- Last wheel of a powered ankle: 37 teeth, 110 N m at peak, reversing without backlash.
- Datum: its middle plane, z = 0, with z toward the other leg. x runs backward along the foot, through a corner of the hexagon, and y up.
- Chain 04C-4: pitch 6.35, bush 3.3, 3.18 between inner plates, rows at z ±3.2 and ±9.6.
- Shaft: a hexagon 32.03 across flats and 36 over its corners grips between z −5 and 5. A like hexagon must pass through the rest of the bore. Each shaft is matched to its wheel as that comes from hardening, so that the 0.03 mm press holds.
- The foot's fork stands on both sides, 30.8 mm apart inside.
- A fixed stop, an 11 mm sleeve 15 long on an 8 mm pin, stands at 26.8 mm radius, 55° from +x toward +y with the foot square to the shin, and ends the travel at 45° toes down (the wheel turning anticlockwise, seen from +z) and 25° toes up. Its posts begin at z = ±8 and fill radii 21.8 to 32.
- Greased, enclosed. Make 10 a year.

The stop works inside the wheel, so the joint's own sprocket meets it and the chain is spared. A slot 11.4 mm wide gives the 70° of travel. Its ends press the sleeve with 110/0.0268 = 4.1 kN, so the web there is 14.4 mm thick. Two more slots only save weight; three spokes remain.

The four rows reach z = ±10.95, past the web. The rim therefore overhangs the posts, recessed to 65 mm inside. Between the rows it is 1.65 mm thick.

The 40.4 mm hub fills the fork with 0.1 mm to spare on each side. Its ends are bored to 38 mm, so the shaft's hexagon slides through and presses only in the middle 10 mm.

The wheel is 42CrMo4, turned, milled from both faces and broached, then hardened for the teeth. The second face is set from a finished gap, to keep the rows in line.

CAD program (CadQuery, mm):

```python
"""Ankle output sprocket."""

import math
import cadquery as cq

ANKLE_TRAVEL = (-45, 25)
PITCH, BUSH, TOOTH, SEAT = 6.35, 3.3, 2.7, 1.7  # ISO 606 04C, ASME B29.1 no. 25
ROWS = (-9.6, -3.2, 3.2, 9.6)  # 04C-4
ANKLE_HEX = 32
ANKLE_HUB_BORE = 38
ANKLE_HEX_HALF = 5
OUTPUT_GROOVE, ANKLE_HUB_D, ANKLE_SPOKE = 4.9, 40.4, 36  # depth under the tips; degrees between the centres of the round ends of the ankle's slots
STOP_SLOT = 11.4
STOP_LUG_HALF = 7.2
BRACKET_GAP = 15.4
ANKLE_HUB_HALF = BRACKET_GAP - 0.1
OUTPUT_TEETH = 37
STOP_RADIUS, STOP_ANGLE = 26.8, 55

RIM_HALF = ROWS[-1] + TOOTH / 2
TIP_D = round(PITCH * (0.55 + 1 / math.tan(math.pi / OUTPUT_TEETH)), 1)


def polar(radius, angle, centre=(0, 0)):
    return (centre[0] + radius * math.cos(math.radians(angle)), centre[1] + radius * math.sin(math.radians(angle)))


def level(z):
    return cq.Workplane("XY", origin=(0, 0, z))


def arc_slot(radius, start, end, width):
    middle, inner, outer = (start + end) / 2, radius - width / 2, radius + width / 2
    return (
        level(-STOP_LUG_HALF)
        .moveTo(*polar(outer, start))
        .threePointArc(polar(outer, middle), polar(outer, end))
        .threePointArc(polar(width / 2, end + 90, polar(radius, end)), polar(inner, end))
        .threePointArc(polar(inner, middle), polar(inner, start))
        .threePointArc(polar(width / 2, start - 90, polar(radius, start)), polar(outer, start))
        .close()
        .extrude(2 * STOP_LUG_HALF)
    )


def tooth_row(root, z):
    """Half section of one row of teeth, eased at the tips."""
    tip, half = TIP_D, TOOTH / 2
    return [(root, z - half), (tip - 1.6, z - half), (tip, z - half + 0.3), (tip, z + half - 0.3), (tip - 1.6, z + half), (root, z + half)]


def tooth_gaps():
    """A ring around the teeth. Each gap has a seat for the bush and two convex flanks, which meet the next gap's at a crest."""
    centre = (PITCH / 2 / math.sin(math.pi / OUTPUT_TEETH), 0)
    flank, half_angle = 2.5 * BUSH, 58 - 70 / OUTPUT_TEETH
    root = polar(SEAT, 180 - half_angle, centre)
    pivot = polar(flank, 180 - half_angle, root)
    middle = polar(flank, 11 - half_angle, pivot)
    reach, off = math.hypot(*pivot), math.atan2(pivot[1], pivot[0]) - math.pi / OUTPUT_TEETH
    crest_radius = reach * math.cos(off) + math.sqrt(flank**2 - (reach * math.sin(off)) ** 2)
    crest = polar(crest_radius, 180 / OUTPUT_TEETH)

    def low(point):
        return (point[0], -point[1])

    def turned(point, angle):
        return polar(math.hypot(*point), math.degrees(math.atan2(point[1], point[0])) + angle)

    ring = level(-RIM_HALF).circle(TIP_D / 2 + 2).moveTo(*low(crest))
    for k in range(OUTPUT_TEETH):
        angle = 360 * k / OUTPUT_TEETH
        ring = (
            ring.threePointArc(turned(low(middle), angle), turned(low(root), angle))
            .threePointArc(turned(polar(SEAT, 180, centre), angle), turned(root, angle))
            .threePointArc(turned(middle, angle), turned(crest, angle))
        )
    return ring.close().extrude(2 * RIM_HALF)


def output_sprocket_section():
    """Half section as (diameter, z). The ankle's hub fills the bracket's fork."""
    groove, end = TIP_D - 2 * OUTPUT_GROOVE, ANKLE_HUB_HALF
    rim = [point for row in ROWS for point in tooth_row(groove, row)][1:-1]
    return [(0, -end), (ANKLE_HUB_D, -end), (ANKLE_HUB_D, -RIM_HALF), *rim, (ANKLE_HUB_D, RIM_HALF), (ANKLE_HUB_D, end), (0, end)]


def output_sprocket_slots():
    """From and to of the stop pin's slot and of two more that save weight."""
    start, end = STOP_ANGLE + ANKLE_TRAVEL[0], STOP_ANGLE + ANKLE_TRAVEL[1]
    window = (360 - (end - start) - 3 * ANKLE_SPOKE) / 2
    return [(start + 0.5, end - 0.5)] + [(first, first + window) for first in (end + ANKLE_SPOKE, start - ANKLE_SPOKE - window)]


sprocket = (
    cq.Workplane("XZ")
    .polyline([(d / 2, z) for d, z in output_sprocket_section()])
    .close()
    .revolve(360, (0, 0, 0), (0, 1, 0))
    .cut(tooth_gaps())
)
for start, end in output_sprocket_slots():
    sprocket = sprocket.cut(arc_slot(STOP_RADIUS, start, end, STOP_SLOT))

# The rim reaches out over the posts of the stop pins.
for side in (-1, 1):
    recess = (
        level(side * RIM_HALF)
        .circle(STOP_RADIUS + STOP_SLOT / 2)
        .circle(ANKLE_HUB_D / 2)
        .extrude(side * (STOP_LUG_HALF - RIM_HALF))
    )
    bore = level(side * ANKLE_HUB_HALF).circle(ANKLE_HUB_BORE / 2).extrude(side * (ANKLE_HEX_HALF - ANKLE_HUB_HALF))
    sprocket = sprocket.cut(recess).cut(bore)

hexagon = level(-BRACKET_GAP).polygon(6, ANKLE_HEX / math.cos(math.pi / 6)).extrude(2 * BRACKET_GAP)

result = sprocket.cut(hexagon)
```
